The underside of a robot's serving tray needs a clean cover, seen by guests and wiped daily. Heights are from the plane of the tray's screw bosses, lengths from the tray's centre. The tray's rim is an oval 384 mm wide, reaching 207.5 mm back, and its edge is 18 mm up. Bosses for 3.5 mm screws lie 150 mm back and 70 mm out, 20 back and 145 out, and 100 ahead and 120 out. A steel arm 76 mm wide runs along the middle, 12.5 mm deep at 140 mm back and 46 mm deep from 112 mm ahead. It is a channel of 2.5 mm sheet, open below, with its top against the bosses; screws pass up through that top 48 mm ahead, 24 mm out. The column is 178 mm wide, and its rear face is 136 mm ahead. A downward-looking plate sensor sits in a round eyelet of 25 mm at the centre, and a light strip of 180 x 7 mm shines out at the rear, from the boss plane up. 8,000 a year.

The cover carries only itself, the sensor and the light's diffuser, so it is a 2.5 mm ABS moulding, 3.2 mm in the keel's flanks, with a rounded edge that wipes clean.

The dish stays shallow, 12 mm below the boss plane, to save height for the dishes underneath. Only the middle drops, as a keel that follows the arm's taper and is deepest at the column.

The sensor must look straight down, but the keel slopes. A round level land stands out from it at the centre, with the 25 mm hole for the eyelet.

Six screws sit in wells that reach up to the tray's bosses, and two more go up inside the arm to the underside of its top, so no head hangs below. The wells also set the bowl's height.

The front is open and cut 0.8 mm clear of the column. The light's window goes through the rounded rear edge, and a slide in the mould forms it.

The part in CadQuery (millimetres):

```python
"""Tray bowl. x forward, y left, z up from the top of the tray's floor; the plane of the screw bosses is z = -11."""

import math
import cadquery as cq

SIDES = (1, -1)  # left, right
WALL, THIN = 3, 2.5  # the tray's floor and rim; this bowl
LEAN = 0.8  # draft, in degrees, of the column's covers, which part along their widest line


def pair(*spots):
    """Each (x, y, ...) on the left, then on the right."""
    return [(x, side * y, *rest) for side in SIDES for x, y, *rest in spots]


# Plans: rear, front, half, mid, n_rear, n_front
PART_X = 168  # seam between the column's front and rear covers
COLUMN = (136, 206, 89, PART_X, 3, 2.4)
EYELET_D = 25
TRAY = (-207.5, 191, 192, -12, 2.45, 2.8)
RIM_Z, BOWL_Z, BOWL_EDGE, BOSS_Z = 10, -23, 34, -11
TRAY_GAP = 0.8  # to the column
POD, POD_Z = ((-176, 62), (100, 48)), -62  # rear x and half width, at the bowl and at the bottom
POD_EYELET_Z = -50
KEEL_PANEL, KEEL_SCREWS = (65, 78, 74, 6), pair((48, 24))  # a seam under the keel: x, length, width, radius; the two screws inside it
TRAY_ARM_T = 2.5
BOWL_SCREWS = pair((-150, 70), (-20, 145), (100, 120))
DETECTOR_X = 0
LIGHT_HALF = 90
LIGHT_Z = (-11, -4)


def arc(z, mid, tip, half, n, lean=0):
    """Half an oval, from its widest place round the tip and back; lean draws both sides in."""
    deep = tip - mid
    narrow = math.tan(math.radians(lean)) * abs(deep)
    turns = [k * math.pi / 400 for k in range(401)]
    rise = [math.sin(t) ** (2 / n) if 0 < k < 400 else 0 for k, t in enumerate(turns)]
    fine = [
        (mid + deep * r, (half - narrow * r) * math.copysign(abs(math.cos(t)) ** (2 / n), math.cos(t)))
        for t, r in zip(turns, rise)
    ]
    run = [0]
    for a, b in zip(fine, fine[1:]):
        run.append(run[-1] + math.dist(a, b))
    spots = [
        run[-1] * (k / 16 - 0.4 * math.sin(k * math.pi / 8) / (2 * math.pi) * (abs(deep) < 0.6 * half))
        for k in range(1, 16)
    ]
    inner = []
    for s in spots:
        i = max(k for k, length in enumerate(run) if length <= s)
        share = (s - run[i]) / (run[i + 1] - run[i])
        inner.append([a + (b - a) * share for a, b in zip(fine[i], fine[i + 1])])
    ways = [cq.Vector(way * deep, -narrow, 0).normalized() * spots[0] for way in (1, -1)]
    points = [cq.Vector(x, y, z) for x, y in (fine[0], *inner, fine[-1])]
    return cq.Edge.makeSpline(points, tangents=ways, parameters=list(range(17)), scale=False)


def oval(z, rear, front, half, mid, n_rear, n_front):
    """A plan's outline at height z."""
    return cq.Wire.assembleEdges([arc(z, mid, rear, half, n_rear), arc(z, mid, front, half, n_front)])


def inside(plan, by):
    rear, front, half, *rest = plan
    return (rear + by, front - by, half - by, *rest)


def dished(plan, wide_z, flat_z, edge, wall):
    """A flat-ended body whose rounded edge reaches the plan at wide_z, with draft there, and runs 2 past it."""
    way, rows = math.copysign(1, flat_z - wide_z), []
    for angle in (10, 22, 34, 46, 58, 70, 80, 90):
        rise, out = math.cos(math.radians(angle)) / math.cos(math.radians(10)), math.sin(math.radians(angle))
        row = inside(plan, edge - (edge - wall) * out + 0.035 * rise * abs(flat_z - wide_z))
        rows.append((wide_z + (flat_z - wide_z - way * wall) * rise, *row))
    rows.append((wide_z - 2 * way, *inside(plan, wall - 0.05)))
    return cq.Workplane(obj=cq.Solid.makeLoft([oval(*row) for row in rows]))


def block(x=(-600, 600), y=(-600, 600), z=(-600, 1400)):
    return cq.Workplane("XY", origin=(x[0], y[0], z[0])).box(x[1] - x[0], y[1] - y[0], z[1] - z[0], centered=False)


def pillar(tip, way, length, d, draft=1):
    """A round boss or hole of diameter d at its tip, which widens by the draft along way."""
    tip, way = cq.Vector(*tip), cq.Vector(*way)
    if not draft:
        return cq.Solid.makeCylinder(d / 2, length, tip, way)
    return cq.Solid.makeCone(d / 2, d / 2 + length * math.tan(math.radians(draft)), length, tip, way)


def seam_line(x, long, wide, radius, low, high):
    """The outline of a panel, drawn out along z; what it takes from a cover's skin is a groove."""
    plane = cq.Workplane("XY", origin=(x, 0, low))
    core = plane.rect(long - 1.6, wide - 1.6).extrude(high - low).edges("|Z").fillet(radius - 0.8)
    panel = cq.Workplane("XY", origin=(x, 0, low)).rect(long, wide).extrude(high - low).edges("|Z").fillet(radius)
    return panel.cut(core)


def dish_form(wall=0.0):
    return dished(TRAY, RIM_Z - WALL, BOWL_Z, BOWL_EDGE, wall)


def pod_form(wall=0.0):
    """The keel under a tray that covers its arm."""
    plans = [
        cq.Sketch()
        .rect(400, 2 * (half - wall))
        .vertices()
        .fillet(24 - wall)
        .moved(cq.Location(cq.Vector(rear + wall / 10 + 200, 0, z)))
        for (rear, half), z in zip(POD, (BOWL_Z + 1.5 + wall, POD_Z + wall))
    ]
    return cq.Workplane("XY").placeSketch(*plans).loft(ruled=True)


def column_room(gap, low, high):
    """What a tray leaves free round the column."""
    rear, _, half, mid, n_rear, _ = inside(COLUMN, -gap)
    front = 260
    end = half + math.tan(math.radians(LEAN)) * (front - mid)
    wires = []
    for z in (low, high):
        corners = [cq.Vector(x, y, z) for x, y in ((mid, -half), (front, -end), (front, end), (mid, half))]
        sides = [cq.Edge.makeLine(a, b) for a, b in zip(corners, corners[1:])]
        wires.append(cq.Wire.assembleEdges([arc(z, mid, rear, half, n_rear, LEAN), *sides]))
    return cq.Workplane(obj=cq.Solid.makeLoft(wires, True))


def screw_wells(spots, tip, depth, d, wall=0.0):
    """Wells from below, for the bowl's tapping screws."""
    return [pillar((x, y, tip - wall * 1.25), (0, 0, -1), depth, d - 2 * wall) for x, y in spots]


def eyelet_seat(wall=0.0):
    """A level land for the eyelet in the keel's slope."""
    return pillar((DETECTOR_X, 0, POD_EYELET_Z + wall), (0, 0, 1), 8 + wall, EYELET_D + 8 - 1.4 * wall, 20)


def keel_wells(wall=0.0):
    """They reach up to the arm; their screws go through it into the tray's top."""
    return screw_wells(KEEL_SCREWS, BOSS_Z - TRAY_ARM_T, BOSS_Z - POD_Z, 11.5, wall)


bowl = (
    dish_form()
    .union(pod_form())
    .union(eyelet_seat())
    .cut(dish_form(THIN))
    .cut(pod_form(THIN))
    .cut(eyelet_seat(THIN))
    .intersect(block(z=(-100, RIM_Z - WALL)))
    .cut(column_room(TRAY_GAP, -100, 20))
    .cut(block(x=(PART_X + 20, 600)))
)

for well in screw_wells(BOWL_SCREWS, BOSS_Z, BOSS_Z - BOWL_Z - 1, 11.5):
    bowl = bowl.union(well)
for well in screw_wells(BOWL_SCREWS, BOSS_Z, 12, 11.5, 2):
    bowl = bowl.cut(well)
for x, y in BOWL_SCREWS:
    bowl = bowl.cut(pillar((x, y, BOSS_Z), (0, 0, -1), 4, 3.9, 0))

keel_room = pod_form(THIN / 2).union(block(z=(BOWL_Z, 0)))
for well in keel_wells():
    bowl = bowl.union(keel_room.intersect(well))
for well in keel_wells(2):
    bowl = bowl.cut(well)
for x, y in KEEL_SCREWS:
    bowl = bowl.cut(pillar((x, y, BOSS_Z), (0, 0, -1), 7, 3.9, 0))

light_window = block((TRAY[0] - 30, -160), (-LIGHT_HALF, LIGHT_HALF), LIGHT_Z)
eyelet_hole = pillar((DETECTOR_X, 0, POD_EYELET_Z + 5), (0, 0, -1), 9, EYELET_D, 0)
keel_seam = seam_line(*KEEL_PANEL, POD_Z - 1, POD_EYELET_Z + 5).cut(pod_form(0.5))
bowl = bowl.cut(light_window).cut(eyelet_hole).cut(keel_seam)

result = bowl
```
